This is the lower arm of a palletizing robot, between shoulder and elbow axes 1,280 mm apart. Measured from its middle plane, a reducer's output face meets it 140 mm to the left, with a 260 mm pilot and twelve M16 holes on a 220 mm circle. It applies up to 11 kN m. On the right, within 140 mm, the arm carries two 180 × 225 × 22 mm ball bearings for a crank on the same axis. At the elbow, the upper arm's ears begin 140 mm to each side and turn on stub shafts fixed in this arm. A balancer pulls on the left shaft, 335 mm out, with up to 14.4 kN. A drive rod 72 mm deep runs parallel behind the arm, 171 mm from its centre line at the closest. The arm must meet two 80 mm buffers on the robot's frame. The one just past 42 degrees back from upright is 105 mm left of the middle plane; its face looks rearward, 45 mm in front of the shoulder axis, and is centred 212 mm below it. The one just past 85 degrees forward is 75 mm left; its face looks up, 118 mm below the axis, and is centred 200 mm in front of it. A cable bundle of 18 mm must pass inside. Volume: 600 a year.

The balancer pulls well off centre, so the arm is bent sideways by up to 14.4 × 0.335 = 4.8 kN m as well as in its own plane. That asks for a closed box: 264 mm wide, 260 mm deep at the shoulder and 140 mm at the elbow, with 14 mm walls. Sand-cast ductile iron gives this shape round one core, which leaves the cables' channel. A 110 mm hand hole reaches the clamps inside.

The head is slotted 116 mm wide for cables and shaft nuts. The balancer tends to spread its cheeks, so the front and back walls thicken to 32 mm toward the slot. Each cheek has a 55 mm seat, 75 mm deep, for a pressed shaft.

The right hub's bore is 0.03 mm wider and 2 mm deeper than the two bearings. Their outer rings can slide, so the reducers on both sides don't force the stack. Two pads carry dampers that meet the drive rod before iron does.

The part in build123d (millimetres):

```python
"""Lower arm, laid along x from the shoulder axis; y points left from the middle plane, z to the rear."""

from collections import namedtuple
from functools import cache
from math import acos, atan2, cos, hypot, pi, radians, sin, tan
from build123d import *

O, X, Y, Z = Vector(0, 0, 0), Vector(1, 0, 0), Vector(0, 1, 0), Vector(0, 0, 1)
CUT = Mode.SUBTRACT


def facing(at, out=Z, across=None):
    """The place at a point whose z points out."""
    return Location(Plane(Vector(at), x_dir=across or (Y if abs(out.X) > 0.9 else X), z_dir=out))


def spot(place, *point):
    return (place * Pos(Vector(*point))).position


def way(place, direction):
    return spot(place, direction) - place.position


def spaced(count, first=0):
    return [first + 360 * k / count for k in range(count)]


def ring(at, out, diameter, angles):
    return [spot(facing(at, out) * Rot(0, 0, a), diameter / 2, 0, 0) for a in angles]


def grid(xs, ys, zs):
    return [Vector(x, y, z) for x in xs for y in ys for z in zs]


def both(size):
    return (-size, size)


Seat = namedtuple("Seat", "at out d height rough fit", defaults=(0, False))  # floor's middle; rough: the hole before
Flat = namedtuple("Flat", "at out length width along", defaults=(X,))
Rebate = namedtuple("Rebate", "at out size corner height width")  # a step of this width round a cored window
Scoop = namedtuple("Scoop", "at out size")  # a flat in a rear wall, cut from below by a disc, which runs out at both ends
Cone = namedtuple("Cone", "at out d depth")  # a countersink of 60 degrees in the mouth of a bore
Groove = namedtuple("Groove", "at out d width bore")
Channel = namedtuple("Channel", "at out d")  # for an O-ring in a face; d: inner wall
Slot = namedtuple("Slot", "at out width depth")  # round-ended, along x
Holes = namedtuple("Holes", "points out d depth pitch through reamed", defaults=(0, False, False))
PITCH = {4: 0.7, 5: 0.8, 6: 1, 8: 1.25, 10: 1.5, 12: 1.75, 16: 2, 20: 2.5, 24: 3}
CLEAR = {4: 4.5, 5: 5.5, 6: 6.6, 8: 9, 10: 11, 12: 13.5, 16: 17.5, 20: 22, 24: 25}
DRILL_POINT, DISC = 0.3, 100
DRAFT = 2
STOCK = 4
LEAD_IN = 1
PLAY = 0.04
LARGE_PLAY = 0.1
LIP_LEAD = 4
SHAFT_TAPER = 30
GLAND_WIDTH = 4
GLAND_DEPTH = 2.4
DOWEL = 12
DOWEL_LENGTH = 30
DOWEL_SLIDE = 2  # a pilot centres each carrier; its one dowel only clocks it, in a radial slot so much longer than wide


def tap_drill(d, pitch=None):
    return round(d - (pitch or PITCH[d]), 1)


LOWER_ARM = 1280
GAUGE_2 = Vector(-139, 0, -179)
GAUGE_DEPTH = 20
Ring = namedtuple("Ring", "bore d width")
CRANK_BEARING = Ring(180, 225, 22)
KM10 = Ring(50, 70, 11)
THIN_SLIDE = 0.03
FLOAT = 2
Reducer = namedtuple("Reducer", "d pilot carrier bore height flange circle screws screw out_circle out_spread out_screw cranks input gland dowel_circle")
ARM_RV = Reducer(370, 328, 260, 60, 120, (70, 100), 349, 16, 12, 220, (-19.5, -6.5, 6.5, 19.5), 16, 160, 44, 62, 170)  # its twelve screws of class 12.9 hold 18 kN m on an oily face
OUTPUT_PILOT = 5
CARRIER_RING = 246


def output_ring(rv, at, out):
    return ring(at, out, rv.out_circle, [a + b for a in spaced(3, 60) for b in rv.out_spread])


def dowel_at(rv):
    """Midway between two crankshafts, where a press's anvil reaches the carrier's back."""
    return -X * rv.dowel_circle / 2


Clamp = namedtuple("Clamp", "bore rise pitch")
ARM_CLAMP = Clamp(18, 42, 40)
LEFT_OUTPUT = 140
LOWER_HALF, LOWER_WALL, HUB_R, HUB_RIGHT, HEAD_R, HEAD_GAP = 132, 14, 165, 140, 80, 60
LOWER_ROWS = [(x, -LOWER_HALF, LOWER_HALF, -front, rear, r) for x, front, rear, r in
              ((0, 132, 128, 48), (200, 126, 118, 50), (470, 116, 100, 50), (800, 104, 96, 46), (1050, 92, 80, 40), (LOWER_ARM, 70, 70, 28))]
HEAD_HALF, SHAFT_SEAT, HAND_HOLE = 135, 55, (630, 110)
HEAD_WALL, HEAD_TAPER = 32, (960, 1110)  # front and back thicken toward the head's slot, where the balancer's pull spreads the cheeks
DAMPER_PADS = [(925, 115), (340, 114)]
DAMPER_Y = 38
HAND_RIM, HEAD_BOSS, SEAM = (68, 105), Vector(1125, 72, 82), (200, 1060, 1.5)
ARM_LUG, ARM_LUG_FACE = [(GAUGE_2.Z, -GAUGE_2.X, 24), (-87, 98, 55)], 138  # meets the rear buffer
LOWER_CLAMPS = [Vector(340, LOWER_HALF + 3, 0), Vector(760, LOWER_HALF + 3, 0)]
CLAMP_PAD = 19


def polygon(corners):
    """A face through corners (u, v), or (u, v, radius) where they are rounded."""
    points, turns = [Vector(*c[:2]) for c in corners], []
    for k, (corner, p) in enumerate(zip(corners, points)):
        if len(corner) == 2:
            turns.append([p])
            continue
        a, b = (points[k - 1] - p).normalized(), (points[(k + 1) % len(points)] - p).normalized()
        half, r = acos(a.dot(b)) / 2, corner[2]
        turns.append([p + a * (r / tan(half)), p + (a + b).normalized() * (r / sin(half) - r), p + b * (r / tan(half))])
    return closed(turns)


def closed(turns):
    outline = []
    for turn, following in zip(turns, turns[1:] + turns[:1]):
        if len(turn) == 3:
            outline.append(Edge.make_three_point_arc(*turn))
        outline.append(Edge.make_line(turn[-1], following[0]))
    return Face(Wire(outline))


def belt(circles):
    """A face bounded by a belt that runs anticlockwise round circles (u, v, radius); a negative radius is a hollow."""
    leaves = [atan2(b[1] - a[1], b[0] - a[0]) - acos((a[2] - b[2]) / hypot(b[0] - a[0], b[1] - a[1])) for a, b in zip(circles, circles[1:] + circles[:1])]
    turns = []
    for k, (u, v, r) in enumerate(circles):
        wrap = (leaves[k] - leaves[k - 1]) % (2 * pi) - 2 * pi * (r < 0)
        turns.append([Vector(u + r * cos(t), v + r * sin(t)) for t in (leaves[k - 1] + wrap * f for f in (0, 0.5, 1))])
    return closed(turns)


def oblong(u0, u1, v0, v1, r):
    return polygon([(u0, v0, r), (u1, v0, r), (u1, v1, r), (u0, v1, r)])


def panel(size, r, less=0):
    return oblong(*both(size[0] / 2 - less), *both(size[1] / 2 - less), r)


def side(face, y, origin=O):
    """A sketch stood up in the plane of the arms."""
    return facing(origin + Y * y, -Y) * face


def pad(face, out, height, edge=0, draft=DRAFT):
    """A drafted boss on a sketch, its far edge rounded."""
    solid = Solid.extrude(face, out * height)
    if draft:
        walls = [f for f in solid.faces() if abs(f.normal_at().dot(out)) < 0.5]
        solid = solid.draft(walls, Plane(face.center(), z_dir=out), draft)
    return solid.fillet(edge, solid.faces().sort_by(Axis(O, out))[-1].edges()) if edge else solid


def cushion(face, half, edge=0, y=0):
    """A slab in the plane of the arms, drafted to both sides."""
    return pad(side(face, y), Y, half, edge).fuse(pad(side(face, y), -Y, half, edge))


def spun(profile, at=O, out=Z):
    """The solid of a half section of (radius, height)."""
    return facing(at, out) * Solid.revolve(Plane.XZ * polygon(profile), 360, Axis.Z)


def barrel(at, r, right, left, edge):
    """A cast drum across the arms, drafted from the parting."""
    lean = tan(radians(DRAFT))
    return spun([(0, -right), (r - right * lean, -right, edge), (r, 0), (r - left * lean, left, edge), (0, left)], at, Y)


def boss(at, out, r, height, edge=4, draft=DRAFT):
    return spun([(0, 0), (r + height * tan(radians(draft)), 0), (r, height, edge), (0, height)], at, out)


def rod(d, z0, z1, at=O, out=Z):
    return Solid.make_cylinder(d / 2, z1 - z0, Plane(facing(Vector(at) + out * z0, out)))


def block(xs, ys, zs):
    return Solid.make_box(abs(xs[1] - xs[0]), abs(ys[1] - ys[0]), abs(zs[1] - zs[0]), Plane((min(xs), min(ys), min(zs))))


def row_at(rows, x):
    """The row at x, on curves through the given rows that never overshoot them."""
    rates = [[(v - u) / (b[0] - a[0]) for u, v in zip(a, b)] for a, b in zip(rows, rows[1:])]
    slopes = [rates[0], *([2 * p * q / (p + q) if p * q > 0 else 0 for p, q in zip(a, b)] for a, b in zip(rates, rates[1:])), rates[-1]]
    k = max(i for i in range(len(rates)) if i == 0 or rows[i][0] <= x)
    h = rows[k + 1][0] - rows[k][0]
    t = (x - rows[k][0]) / h
    return [(1 + 2 * t) * (1 - t) ** 2 * a + t * (1 - t) ** 2 * h * p + t * t * (3 - 2 * t) * b + t * t * (t - 1) * h * q
            for a, b, p, q in zip(rows[k], rows[k + 1], slopes[k], slopes[k + 1])]


def sections(rows, wall=0, span=None, count=12):
    """Evenly spaced sections of a cast beam, or of its core; each is drafted from the parting down its middle."""
    start, end = span or (rows[0][0], rows[-1][0])
    faces = []
    for k in range(count):
        x, y0, y1, z0, z1, r = row_at(rows, start + (end - start) * k / (count - 1))
        y0, y1, z0, z1, r = y0 + wall, y1 - wall, z0 + wall, z1 - wall, r - wall
        middle, lean = (y0 + y1) / 2, tan(radians(DRAFT)) * (y1 - y0) / 2
        faces.append(Plane.YZ.offset(x) * polygon([(middle, z0), (y1, z0 + lean, r), (y1, z1 - lean, r), (middle, z1), (y0, z1 - lean, r), (y0, z0 + lean, r)]))
    return faces


def blend(solids, radius):
    """Adds to a casting, with a fillet where the two meet."""
    add(solids)
    fillet(edges(Select.NEW), radius)


def drilled_depth(holes):
    """How far the drill's full diameter goes."""
    return holes.depth + 3 * holes.pitch


def cutter(feature):
    """What one machined feature takes away."""
    if isinstance(feature, Flat):
        return [facing(feature.at, feature.out, feature.along) * block(both(feature.length / 2), both(feature.width / 2), (0, STOCK + 1))]
    if isinstance(feature, Rebate):
        return [facing(feature.at, feature.out) * Solid.extrude(panel(feature.size, feature.corner), Z * (feature.height + 1))]
    if isinstance(feature, Scoop):
        length, height = feature.size
        return [Solid.extrude(Pos(feature.at - Z * height / 2) * belt([(-DISC / 2, y, DISC / 2) for y in both(length / 2)]), Z * height)]
    if isinstance(feature, Cone):
        return [spun([(0, -feature.depth - 1), *[(feature.d / 2 + (feature.depth + z) * tan(radians(SHAFT_TAPER)), z) for z in (-feature.depth - 1, 1)], (0, 1)], feature.at, feature.out)]
    if isinstance(feature, Groove):
        return [rod(feature.d, 0, feature.width, feature.at, feature.out)]
    if isinstance(feature, Channel):
        r = feature.d / 2
        return [spun([(r, -GLAND_DEPTH), (r + GLAND_WIDTH, -GLAND_DEPTH), (r + GLAND_WIDTH, 1), (r, 1)], feature.at, feature.out)]
    if isinstance(feature, Slot):
        outline = belt([(x, 0, feature.width / 2) for x in both(DOWEL_SLIDE / 2)])
        return [facing(feature.at + feature.out, feature.out) * Solid.extrude(outline, -Z * (feature.depth + 1))]
    if isinstance(feature, Seat):
        r, h = feature.d / 2, feature.height
        mouth = [(r, h - LEAD_IN), (r + LEAD_IN + 0.5, h + 0.5), (0, h + 0.5)] if feature.fit else [(r, h + 1), (0, h + 1)]
        return [spun([(0, 0), (r, 0), *mouth], feature.at, feature.out)]
    r, core, deep = feature.d / 2, (tap_drill(feature.d, feature.pitch) if feature.pitch else feature.d) / 2, drilled_depth(feature)
    end = [(0, -feature.depth)] if feature.through else [(core, -feature.depth), (core, -deep)] * bool(feature.pitch) + [(0, -deep - 2 * core * DRILL_POINT)]
    return [spun([(0, 1), (r, 1), (r, -feature.depth), *end], p, feature.out) for p in feature.points]


def machine(features):
    if features:
        add([solid for feature in features for solid in cutter(feature)], mode=CUT)


def tapped(points, out, d, depth, through=False, pitches=PITCH):
    return Holes(points, out, d, depth, pitches[d], through)


def through(points, out, d, depth):
    return Holes(points, out, d, depth + 1, 0, True)


def reamed(points, out, d, depth, through=False):
    return Holes(points, out, d, depth, 0, through, True)


def dowel_slot(rv, at, out, pin=(DOWEL, DOWEL_LENGTH)):
    return Slot(at + dowel_at(rv), out, pin[0] + PLAY / 2, pin[1] / 2 + 1)


def faced(at, out, d, rough=0):
    return Seat(at, out, d, STOCK, rough)


def bore(mouth, out, d, depth, rough=None):
    """An H7 seat with its lead-in."""
    return Seat(mouth - out * depth, out, d, depth, d - 2 * STOCK - 4 if rough is None else rough, True)


def cored(at, d, half):
    """The core of a bore across the arms, with its prints."""
    return barrel(at, d / 2, half + 25, half + 25, 3)


def clamp_screws(clamp, place):
    return [spot(place, 0, y, 0) for y in both(clamp.pitch / 2)]


def clamp_pad(at, out):
    return pad(facing(at - out * CLAMP_PAD, out) * belt([(0, -20, 16), (0, 20, 16)]), out, CLAMP_PAD, 2)


HEAD = X * LOWER_ARM
ON_DAMPER_PADS = [Pos(x, 0, z) * Rot(-DRAFT * hand, 0, 0) * Pos(0, DAMPER_Y * hand, 0) for hand in both(1) for x, z in DAMPER_PADS]
LOWER_CUTS = [
    faced(Y * (LEFT_OUTPUT + OUTPUT_PILOT), Y, 2 * HUB_R + 4, 110),
    bore(Y * (LEFT_OUTPUT + OUTPUT_PILOT), Y, ARM_RV.carrier + LARGE_PLAY, OUTPUT_PILOT, 110),
    tapped(output_ring(ARM_RV, Y * LEFT_OUTPUT, Y), Y, 16, 33), dowel_slot(ARM_RV, Y * LEFT_OUTPUT, Y), Channel(Y * LEFT_OUTPUT, Y, CARRIER_RING),
    reamed([Vector(ARM_LUG[0][0], ARM_LUG_FACE, ARM_LUG[0][1])], Y, DOWEL, GAUGE_DEPTH),
    *[tapped([on.position], way(on, Z), 8, 12) for on in ON_DAMPER_PADS], tapped(grid([HEAD_BOSS.X], both(HEAD_BOSS.Y), [HEAD_BOSS.Z]), Z, 8, 10),
    faced(-Y * HUB_RIGHT, -Y, 2 * HUB_R + 4, 200),
    bore(-Y * HUB_RIGHT, -Y, CRANK_BEARING.d + THIN_SLIDE, 2 * CRANK_BEARING.width + FLOAT, 200),
    *[cut for out in (Y, -Y) for cut in (faced(HEAD + out * HEAD_HALF, out, 2 * HEAD_R, 36), bore(HEAD + out * HEAD_HALF, out, SHAFT_SEAT, HEAD_HALF - HEAD_GAP + 3, 36),
                                         Cone(HEAD + out * HEAD_HALF, out, SHAFT_SEAT, LIP_LEAD), Groove(HEAD + out * (HEAD_GAP - 3), out, KM10.d + 4, 3, SHAFT_SEAT))]]
LOWER_FIXTURE = [through([p for at in LOWER_CLAMPS for p in clamp_screws(ARM_CLAMP, facing(at, Y))], Y, CLEAR[6], CLAMP_PAD),
                 through([Vector(at.X, -LOWER_HALF, ARM_CLAMP.pitch / 2) for at in LOWER_CLAMPS], -Y, CLEAR[6], LOWER_WALL)]


@cache
def lower_arm_casting():
    more = HEAD_WALL - LOWER_WALL
    neck, *head = [row_at(LOWER_ROWS, x) for x in (*HEAD_TAPER, LOWER_ARM)]
    core_rows = [*LOWER_ROWS[:-2], neck, *[(x, y0, y1, z0 + more, z1 - more, r) for x, y0, y1, z0, z1, r in head]]
    with BuildPart() as skin:
        loft(sections(LOWER_ROWS))
        blend(barrel(O, HUB_R, HUB_RIGHT + STOCK, LEFT_OUTPUT + OUTPUT_PILOT + STOCK, 8), 12)
        add(boss(Y * (LEFT_OUTPUT + 12), -Y, 60, 34, 8, 15), mode=CUT)
        add(barrel(HEAD, HEAD_R, HEAD_HALF + STOCK, HEAD_HALF + STOCK, 6))
        add([clamp_pad(at, Y) for at in LOWER_CLAMPS])
        add([cushion(oblong(x - 34, x + 34, 60, z, 6), 70, 2) for x, z in DAMPER_PADS])
        add(cushion(oblong(HEAD_BOSS.X - 17, HEAD_BOSS.X + 17, 50, HEAD_BOSS.Z + 2.5, 6), HEAD_BOSS.Y + 14, 2))
        add(boss(X * HAND_HOLE[0] + Z * 80, Z, HAND_RIM[0], 40) & cushion(oblong(0, LOWER_ARM, 60, HAND_RIM[1], 6), HAND_RIM[0] + 10))
        front = [(x, row_at(LOWER_ROWS, x)[3] - SEAM[2]) for x in range(SEAM[0], SEAM[1] + 1, 172)]
        add(cushion(polygon([*front, *[(x, z + LOWER_WALL / 2) for x, z in front[::-1]]]), SEAM[2]))  # parting seam
        add(pad(side(belt(ARM_LUG), 80), Y, ARM_LUG_FACE - 80, 5))
    with BuildPart() as core:
        loft(sections(core_rows, LOWER_WALL, (135, LOWER_ARM - 95), 15))
        add([clamp_pad(at, Y) for at in LOWER_CLAMPS], mode=CUT)
        add(cushion(polygon([(-200, -200, 70), (50, -200, 70), (50, -85, 20), (190, -85, 60), (190, 200, 70), (-275, 230, 70)]), 86, 45))  # mouth for the harness
        add(cushion(oblong(LOWER_ARM - 190, LOWER_ARM + 115, -130, 130, 50), HEAD_GAP - 2, 35))
        add(boss(-Y * 60, -Y, 102, 115, 3))
        add(spun([(0, 60), (HAND_HOLE[1] / 2, 60), (HAND_HOLE[1] / 2, 135), (0, 140)], X * HAND_HOLE[0]))
        add(cored(HEAD, SHAFT_SEAT - 6, HEAD_HALF + STOCK))
    return skin.part, core.part


skin, core = lower_arm_casting()
with BuildPart() as arm:
    add(skin)
    add(core, mode=CUT)
    machine(LOWER_CUTS + LOWER_FIXTURE)

result = arm.part
```
